The back of a robot's bodice is a formed plastic shell with a flat panel for screen and buttons. It needs supports that tie it to the steel column's chest plate.

Measured rearward from the body axis, the chest plate's rear face is at 31 mm and the panel's inner face at 132 mm. Both sheets are 3 mm thick and have 5.5 mm holes in line, at x = ±62 mm, 985 mm high, and x = ±108 mm, 1,115 mm high. The back with its fittings weighs about 1.3 kg. Staff lean on it and hit the stop button, so allow 100 N in any direction, shared by the four supports. The back comes off for service; the supports then stay on the chest plate. 600 a year, dry.

The gap is 132 − 31 = 101 mm, and each support needs a thread at both ends. I make it from hexagon bar in aluminium 6061-T6, faced to 101 mm in the lathe and tapped M5. At 10 mm across flats it weighs 22 g, and a spanner can hold it while the screw at the chest plate is turned.

Sideways, 25 N at the end of 101 mm gives 2.5 N·m. At the threaded root, where a 5 mm hole is missing, the section modulus is about 99 mm³, so the stress is 26 MPa. Pressing on the panel only compresses the pillars.

The threads are 12 mm deep. An M5 × 12 screw through 3 mm of sheet uses 9 mm of that, nearly two diameters, so the thread stands repeated removal of the back and the screw never bottoms.

CAD program (build123d, mm):

```python
"""Panel pillar, drawn upright: z = 0 is its end on the chest plate, 31 mm behind the body axis, and z points rearward."""

from build123d import *

WALL = 3
PANEL_Y = 135  # the flat of the back
PITCH, TAP_DRILL = {3: 0.5, 4: 0.7, 5: 0.8, 6: 1, 8: 1.25}, {3: 2.5, 4: 3.3, 5: 4.2, 6: 5, 8: 6.8}
COLUMN = 40
CHEST_T = 3
PAD_T = 8
CHEST_FRONT = COLUMN / 2 + PAD_T
CHEST_Y = CHEST_FRONT + CHEST_T
PILLAR_AF = 10


def stepped(*corners):
    """The half section of a turned piece, from (diameter, z) pairs."""
    with BuildSketch(Plane.XZ) as section:
        Polygon(*[(d / 2, z) for d, z in corners], align=None)
    return section.sketch


def tapped(d, depth):
    """The room of a blind tapped hole below z = 0; the drill goes three pitches deeper."""
    end = -depth - 3 * PITCH[d]
    return revolve(stepped((0, 0), (d, 0), (d, -depth), (TAP_DRILL[d], -depth), (TAP_DRILL[d], end), (0, end - 0.3 * TAP_DRILL[d])), Axis.Z, mode=Mode.PRIVATE)


PILLAR_L, PILLAR_THREAD = PANEL_Y - WALL - CHEST_Y, 12
across = PILLAR_AF
length = PILLAR_L
thread = 5
depth = PILLAR_THREAD

with BuildPart() as pillar:
    with BuildSketch():
        RegularPolygon(across / 2, 6, major_radius=False)
    extrude(amount=length)
    with Locations(Rot(180, 0, 0), Pos(0, 0, length)):
        add(tapped(thread, depth), mode=Mode.SUBTRACT)

result = pillar.part
```
